One block must hold the whole gear train of a hand-cranked press between two uprights, 162 mm apart, with two M8 bolts into each end. Taking the vertical 24 mm rack's axis and the fast shaft's height as datum: the fast shaft lies 17.7 mm behind, the slow shaft 5.75 mm in front and 37.5 mm below, and the bolts 8 mm in front, 34 mm above and 57 mm below; shaft bushes (24 mm outside, 15 mm long, 27 mm flanges) sit at -29.5 to -14.5 and 65.5 to 80.5 mm across for the fast shaft, and at 14 to 29 and 65.5 to 80.5 mm for the slow one, a 71.1 mm gear turns on the fast shaft at 33 to 47 mm, and the rack runs in 27 mm bushes. The rack's pinion pushes up with 6 kN and back with 2.2 kN at worst, covers leave 56 mm front and rear and 53 mm above, and a thin cover 75 mm below needs backing where the piston stops against it; 3,000 a year.

All axes must stay true to each other under 6 kN, so one casting carries every bush. I choose A356 aluminium, gravity die cast: at 3,000 a year the die pays, and the frame shape would waste much of a solid block.

Two 17 mm bars run from upright to upright at the bolt heights. Two webs about 14 mm thick join them and hold bushes, and a lug on the lower bar holds the slow shaft's inner bush. The gear's room cuts into the upper bar and leaves only 5 mm of it, so an arch rises over it to 51 mm. The casting parts in the plane of the bolts, with 2° of draft each way.

Bolted ends, spot faces and the lower pad carry at least 2 mm of machining stock at the parting plane; the draft thins it to about 1 mm at the rear of the fast shaft's bosses. The shaft bores are finished in one set-up, which keeps the gear centres right, and spot faces set each flanged bush's depth. One 27 mm bore takes both rack bushes in line. The M8 threads are 15 mm deep; each bolted joint passes about 1.5 kN to the upright, across the bolt. The pad ends 0.3 mm above the thin cover and backs it.

CAD program (CadQuery, mm):

```python
"""Gear seat."""

import cadquery as cq
from math import cos, radians, sin, tan

HALF = 81
DEPTH = 114
TOP = 776
COVER_H = 129
COVER_Z = TOP - COVER_H
MODULE = 1.5
PINION = 13
WHEEL = 46
SHIFT = 0.3
WHEEL_D = MODULE * (WHEEL + 2 - 2 * SHIFT)
RACK_FLAT = 9
FAST_Y, FAST_Z = RACK_FLAT - MODULE + MODULE * (PINION / 2 + SHIFT), 722
CENTRES, SLOW_LEAN = MODULE * (PINION + WHEEL) / 2, 32
SLOW_Y, SLOW_Z = FAST_Y - CENTRES * sin(radians(SLOW_LEAN)), FAST_Z - CENTRES * cos(radians(SLOW_LEAN))
BUSH_D = 24
BUSH_L = 15
END_PLAY = 0.5
BUSH_FLANGE_T = 2
BUSH_SINK = 0.5
SPOT_D = 27.5
RACK_BUSH_D = 27
RACK_PINION_W, SLOW_PINION_W, THRUST_T = 26, 18, 1.5
BRAKE_L = 14
GEAR_W = 14
HUB_L = 18
OUTER_BUSH_X = HALF - BUSH_SINK - BUSH_L
FAST_BUSH_X = -RACK_PINION_W / 2 - THRUST_T - BUSH_L
BRAKE_X = OUTER_BUSH_X - THRUST_T - BRAKE_L
SLOW_PINION_X = BRAKE_X - THRUST_T - SLOW_PINION_W
SLOW_BUSH_X = SLOW_PINION_X - THRUST_T - BUSH_L
OUTER_SPOT_X, FAST_SPOT_X, SLOW_SPOT_X = OUTER_BUSH_X + BUSH_L - BUSH_FLANGE_T, FAST_BUSH_X + BUSH_FLANGE_T, SLOW_BUSH_X + BUSH_L - BUSH_FLANGE_T
GEAR_X = OUTER_BUSH_X - END_PLAY - HUB_L - GEAR_W
SEAT_BOLT_Y, SEAT_BOLT_Z = -8, (34, -57)
SEAT_BAR, SEAT_WEB, SEAT_BOSS, SEAT_ARCH, SEAT_DRAFT = 17, 14, 35, 51, 2
SEAT_STOCK, SEAT_TAP, SEAT_DRILL = 2.5, 15, 19
SEAT_PAD_Z = COVER_Z - FAST_Z + 0.3  # this pad backs the lower cover where the raised piston meets it


def rounded(points, y, inset=0, radius=2):
    """Square-cornered outline at y, its corners rounded and then its sides moved in."""
    points = [cq.Vector(*point) for point in points]
    up = cq.Vector(0, 0, 1)
    wire = cq.Workplane("XZ", origin=(0, y, 0))
    for i, corner in enumerate(points):
        before = (corner - points[i - 1]).normalized()
        after = (points[(i + 1) % len(points)] - corner).normalized()
        centre = corner + (after - before) * radius
        start = corner - before * radius + up.cross(before) * inset
        middle = centre + (before - after).normalized() * radius + up.cross(before + after).normalized() * inset
        stop = corner + after * radius + up.cross(after) * inset
        wire = wire.lineTo(start.x, start.y) if i else wire.moveTo(start.x, start.y)
        wire = wire.threePointArc((middle.x, middle.y), (stop.x, stop.y))
    return wire.close().val()


def drafted(points, height, inset):
    """Loft from the parting plane to the moved outline."""
    return cq.Solid.makeLoft([rounded(points, SEAT_BOLT_Y), rounded(points, SEAT_BOLT_Y - height, inset)], True)


def seat_casting():
    # Two bars, two webs and a lug, parted in the plane of the bolts
    end, (upper, lower) = HALF + SEAT_STOCK, SEAT_BOLT_Z
    slow_z, right, lug = SLOW_Z - FAST_Z, OUTER_BUSH_X + 1, SLOW_BUSH_X + 1
    front, rear, guide = SLOW_Y - SEAT_BOSS / 2, SLOW_Y + SEAT_BOSS / 2, RACK_BUSH_D / 2 + 7
    outline = (
        cq.Workplane("XY", origin=(0, 0, -COVER_H))
        .polyline([(-end - 1, SEAT_BOLT_Y - SEAT_BAR / 2), (0, front), (end + 1, front), (end + 1, rear), (lug + SEAT_WEB, rear), (10, guide), (-30, guide),
                   (-end - 1, SEAT_BOLT_Y + SEAT_BAR / 2)])
        .close()
        .extrude(2 * COVER_H)
    )
    boss = (
        cq.Workplane("YZ", origin=(-end - 1, 0, 0))
        .polyline([(rear, -19), (FAST_Y + SEAT_BOSS / 2, -16), (FAST_Y + SEAT_BOSS / 2, 16), (rear, 19)])
        .close()
        .extrude(2 * (end + 1))
        .edges("|X and >Y")
        .fillet(15)
    )

    bar, pad = SEAT_BAR / 2, SEAT_PAD_Z - SEAT_STOCK
    web_left, web_right = FAST_SPOT_X - SEAT_STOCK, FAST_BUSH_X + SEAT_WEB
    lug_right, lug_top = lug + SEAT_WEB, slow_z + SEAT_BOSS / 2
    gear_right, gear_top = GEAR_X + GEAR_W + 3, WHEEL_D / 2 + 2
    gear_floor, brake_floor = slow_z - SPOT_D / 2 - 3.5, slow_z - BUSH_D / 2 - 1
    rim = [
        (-end, lower - bar), (-guide, lower - bar), (-guide, pad), (guide, pad),
        (guide, lower - bar), (end, lower - bar), (end, upper + bar), (right, upper + bar),
        (right, SEAT_ARCH), (lug, SEAT_ARCH), (lug, upper + bar), (-end, upper + bar),
        (-end, upper - bar), (web_left, upper - bar), (web_left, lower + bar), (-end, lower + bar),
    ]
    window = [
        (web_right, lower + bar), (lug, lower + bar), (lug, lug_top), (lug_right, lug_top),
        (lug_right, gear_floor), (gear_right, gear_floor), (gear_right, brake_floor), (right, brake_floor),
        (right, upper - bar), (gear_right, upper - bar), (gear_right, gear_top), (lug_right, gear_top),
        (lug_right, upper - bar), (web_right, upper - bar),
    ]
    height = 45
    inset = height * tan(radians(SEAT_DRAFT))
    half = cq.Workplane(obj=drafted(rim, height, inset)).cut(cq.Workplane(obj=drafted(window, height, -inset)))
    casting = half.union(half.mirror("XZ", (0, SEAT_BOLT_Y, 0)))
    return casting.intersect(outline.union(boss))


fast, slow = (FAST_Y, 0), (SLOW_Y, SLOW_Z - FAST_Z)

seat = (
    seat_casting()
    .intersect(
        cq.Workplane("XY", origin=(0, 0, SEAT_PAD_Z))
        .box(2 * HALF, DEPTH, 2 * COVER_H, centered=(True, True, False))
    )
    .cut(cq.Workplane("XY", origin=(0, 0, -COVER_H)).circle(RACK_BUSH_D / 2).extrude(2 * COVER_H))
    .cut(cq.Workplane("YZ", origin=(-HALF - 1, 0, 0)).center(*fast).circle(BUSH_D / 2).extrude(2 * HALF + 2))
    .cut(cq.Workplane("YZ", origin=(HALF, 0, 0)).center(*slow).circle(BUSH_D / 2).extrude(-(HALF - SLOW_BUSH_X + 5)))
)
for x, centre, way in ((OUTER_SPOT_X, fast, 1), (OUTER_SPOT_X, slow, 1), (SLOW_SPOT_X, slow, 1), (FAST_SPOT_X, fast, -1)):
    seat = seat.cut(cq.Workplane("YZ", origin=(x, 0, 0)).center(*centre).circle(SPOT_D / 2).extrude(way * 2 * SEAT_STOCK))
for side in (1, -1):
    for radius, depth in ((4, SEAT_TAP), (3.4, SEAT_DRILL)):  # M8
        seat = seat.cut(
            cq.Workplane("YZ", origin=(side * HALF, 0, 0))
            .pushPoints([(SEAT_BOLT_Y, z) for z in SEAT_BOLT_Z])
            .circle(radius)
            .extrude(-side * depth)
        )

result = seat
```
